Cables reach the tip of a robot's forearm in a free-hanging corrugated conduit. This fitting ends the conduit on the forearm's nose and leads it in at an angle.

- The conduit measures 31.2 mm over its crests and 28 mm at their roots.
- It must arrive 30° off the axis of the mounting face, and must not pull out or kink as the elbow swings.
- Mounting face: flat, 90 mm across, with a 30 mm cable hole in the middle and two pilot holes for 3.9 mm tapping screws, 34 mm to each side of it.
- Six cables and hoses, up to 9 mm thick, pass through.
- Indoors, dusty.
- The yearly need is 100.

The part is a curved tube with a lip inside its mouth. A mould for that needs a curved core and an undercut, too much tooling for 100 a year, so it is sintered from PA12 powder and dyed.

The tube bends through 30° on a 60 mm radius, gentle enough for the 9 mm leads. Its bore is 31.8 mm, so the conduit's crests slide in with 0.6 mm to spare, and its wall is 2.7 mm. At the mouth a lip 1.6 mm thick narrows the bore to 29 mm. It snaps between two crests and holds the conduit without a clamp; the nylon and the conduit both give enough to pass it.

The flange covers the whole 90 mm face and is 5 mm thick. Its two 4.5 mm screw holes lie square to the plane of the bend, so the leaning tube stays out of the screwdriver's way.

The model, in OpenSCAD:

```openscad
// Conduit elbow.

$fn = 180;

CLEAR_4 = 4.5;
PRINT_WALL = 3;
NOSE_BOSS_D = 90;
NOSE_BOSS_FILLET = 2;
FITTING_SCREW_R = 34;
FITTING_T = 5;
FITTING_BEND = 60;
FITTING_ANGLE = 30;
CONDUIT_D = 28;
CONDUIT_CREST = 31.2;
LIP_T = 1.6;
BORE_D = CONDUIT_CREST + 0.6;
eps = 0.05;

// Round plate with its upper rim filleted
module flange(diameter, height, fillet) {
    r = diameter / 2;
    rotate_extrude()
        polygon(concat(
            [[0, 0], [r, 0]],
            [for (a = [0:5:90])
                [r - fillet + fillet * cos(a), height - fillet + fillet * sin(a)]],
            [[0, height]]
        ));
}

// Round bar that curves from the flange to the mouth, rooted slightly in the flange
module bend(diameter) {
    translate([FITTING_BEND, 0, FITTING_T])
        rotate([90, 0, 0])
            rotate([0, 0, 180 - FITTING_ANGLE])
                rotate_extrude(angle = FITTING_ANGLE + eps)
                    translate([FITTING_BEND, 0])
                        circle(d = diameter);
}

module at_mouth() {
    translate([FITTING_BEND, 0, FITTING_T])
        rotate([0, FITTING_ANGLE, 0])
            translate([-FITTING_BEND, 0, 0])
                children();
}

difference() {
    union() {
        flange(NOSE_BOSS_D, FITTING_T, NOSE_BOSS_FILLET);
        bend(CONDUIT_CREST + 2 * PRINT_WALL);
        at_mouth()
            translate([0, 0, -eps])
                cylinder(d = CONDUIT_CREST + 2 * PRINT_WALL - 1, h = LIP_T + eps);
    }

    // Conduit bore, up to the lip
    translate([0, 0, -eps])
        cylinder(d = BORE_D, h = FITTING_T + eps);
    bend(BORE_D);

    // Opening in the lip
    at_mouth()
        translate([0, 0, -eps])
            cylinder(d = CONDUIT_D + 1, h = LIP_T + 2 * eps);

    // Screw holes
    for (y = [-FITTING_SCREW_R, FITTING_SCREW_R])
        translate([0, y, -eps])
            cylinder(d = CLEAR_4, h = FITTING_T + 2 * eps);
}
```
